A radio router stands on the plate that closes the robot's backpack, and it needs a cover against dust and knocks. The radio must still get through.

Datum is the neck axis and the plate's top face; all depths are behind the axis. The plate is 250 mm wide and ends at 272 mm, with both rear corners cut off by 26 mm. The backpack's sheet stands 2 mm outside its edge. The router is 140 by 56 by 22 mm, centred at 228 mm. Two aerials, 14 mm thick at the foot, stand on top of it, 50 mm to either side.

Hoses of 6 mm come up through the plate and leave forward, 70 to 105 mm to either side. Carrying handles end at 121 mm. The plate has M4 threads at 254 mm, 84 to either side, and at 166 mm in the middle. We need two a year.

Metal close to the aerials would disturb the radio, and two pieces a year rule out a mould. I print the hood in PA12 powder, which also gives me tapered walls and screw posts in one piece.

The router sets the height: 22 mm, under a hood 28 mm high with a 2.5 mm roof. At the foot the outline is flush with the backpack's sheet. The side and rear walls lean inward by 11 mm toward the top, so that a knock slides off. The front wall stands at 152 mm, well behind the handles.

Three 12 mm posts stand over the threads in the plate. Their screws are sunk to the last 4 mm, so short M4 screws do, and the roof isn't pressed down.

The aerials pass through 18 mm holes, 2 mm clear all round. Two notches in the front wall, 42 mm wide and 14 high, let the hoses out, and the hood lifts off without undoing them.

The part in FreeCAD (millimetres):

```python
"""Top hood. The neck axis is x = y = 0, and depths behind it are negative y. The plate's top face lies at z = 380 (TOP_Z), not at 0."""

import FreeCAD as App
import Part
from FreeCAD import Vector

SHOULDER_RISE = 308
NECK_RISE = 186
CLEAR = {2.5: 2.9, 3: 3.4, 4: 4.5, 5: 5.5, 6: 6.6, 8: 9}
HEAD = {2.5: 4.5, 3: 5.5, 4: 7, 5: 8.5, 6: 10, 8: 13}
REDUCER_LENGTH = 27
PLATE = 10
BLOCK_FOOT = 40
FORK = 124
TWIST_H = 37
TWIST = TWIST_H + PLATE + REDUCER_LENGTH
SHELL = 2.5
BACK_HALF = 125
TOP_Z = SHOULDER_RISE + NECK_RISE - BLOCK_FOOT - TWIST
PACK_REAR = -272
PACK_FACET = 26
PACK_T = 2
ROUTER_Y = -228
AERIAL_X = 50
TOP_HOOD_H = 28


def rounded(corners, z):
    """A polygon, taken anticlockwise, whose corners (x, y, r) are rounded."""
    bends = []
    for k, (x, y, r) in enumerate(corners):
        a, b = corners[k - 1], corners[(k + 1) % len(corners)]
        corner = Vector(x, y, z)
        if not r:
            bends.append((corner,))
            continue
        back = Vector(a[0] - x, a[1] - y, 0).normalize()
        ahead = Vector(b[0] - x, b[1] - y, 0).normalize()
        to_centre = (back + ahead) * (r / back.cross(ahead).Length)
        reach = to_centre.dot(back)
        middle = corner + to_centre * (1 - r / to_centre.Length)
        bends.append((corner + back * reach, middle, corner + ahead * reach))
    edges = []
    for k, bend in enumerate(bends):
        if len(bend) == 3:
            edges.append(Part.Arc(*bend).toShape())
        edges.append(Part.LineSegment(bend[-1], bends[(k + 1) % len(bends)][0]).toShape())
    return Part.Wire(edges)


def block(x0, x1, y0, y1, z0, z1):
    return Part.makeBox(x1 - x0, y1 - y0, z1 - z0, Vector(x0, y0, z0))


def posts(shape, z, points, d, height):
    return shape.fuse([Part.makeCylinder(d / 2, height, Vector(x, y, z)) for x, y in points])


def holes(shape, z, points, d, depth):
    """Holes down from a face."""
    return shape.cut([Part.makeCylinder(d / 2, depth, Vector(x, y, z - depth)) for x, y in points])


def screw_holes(shape, z, points, thread, depth, sunk=0):
    """Clearance holes, counterbored by sunk."""
    shape = holes(shape, z, points, CLEAR[thread], depth)
    if sunk:
        shape = holes(shape, z, points, HEAD[thread] + 1, sunk)
    return shape


def pack_line(grow=0.0):
    """The backpack's outline from its left front corner round to its right."""
    x, y, cut = BACK_HALF + grow, PACK_REAR - grow, PACK_FACET + 0.6 * grow
    return [(-x, -FORK), (-x, y + cut), (cut - x, y), (x - cut, y), (x, y + cut), (x, -FORK)]


def pack_outline(grow, front, z):
    line = pack_line(grow)
    return rounded([(line[0][0], front, 0), *((x, y, 4) for x, y in line[1:-1]), (line[-1][0], front, 0)], z)


HOOD_HOLES = [(-84, -254), (84, -254), (0, -166)]
HOOD_FRONT, HOOD_NOTCH = -152, (66, 108, 14)  # the hoses to pump and head leave by the notches

top = TOP_Z + TOP_HOOD_H
hood = Part.makeLoft([pack_outline(PACK_T, HOOD_FRONT, TOP_Z), pack_outline(-9, HOOD_FRONT - 6, top)], True, False)
hollow = Part.makeLoft([pack_outline(-1.5, HOOD_FRONT - SHELL, TOP_Z), pack_outline(-11, HOOD_FRONT - 8, top - SHELL)], True, False)
hood = hood.cut(hollow)
for s in (-1, 1):
    x0, x1 = sorted((s * HOOD_NOTCH[0], s * HOOD_NOTCH[1]))
    hood = hood.cut(block(x0, x1, HOOD_FRONT - 10, HOOD_FRONT, TOP_Z, TOP_Z + HOOD_NOTCH[2]))
hood = posts(hood, TOP_Z, HOOD_HOLES, 12, TOP_HOOD_H - 1)
hood = screw_holes(hood, top, HOOD_HOLES, 4, TOP_HOOD_H, TOP_HOOD_H - 4)
hood = holes(hood, top, [(-AERIAL_X, ROUTER_Y), (AERIAL_X, ROUTER_Y)], 18, SHELL)

result = hood
Part.show(result)
```
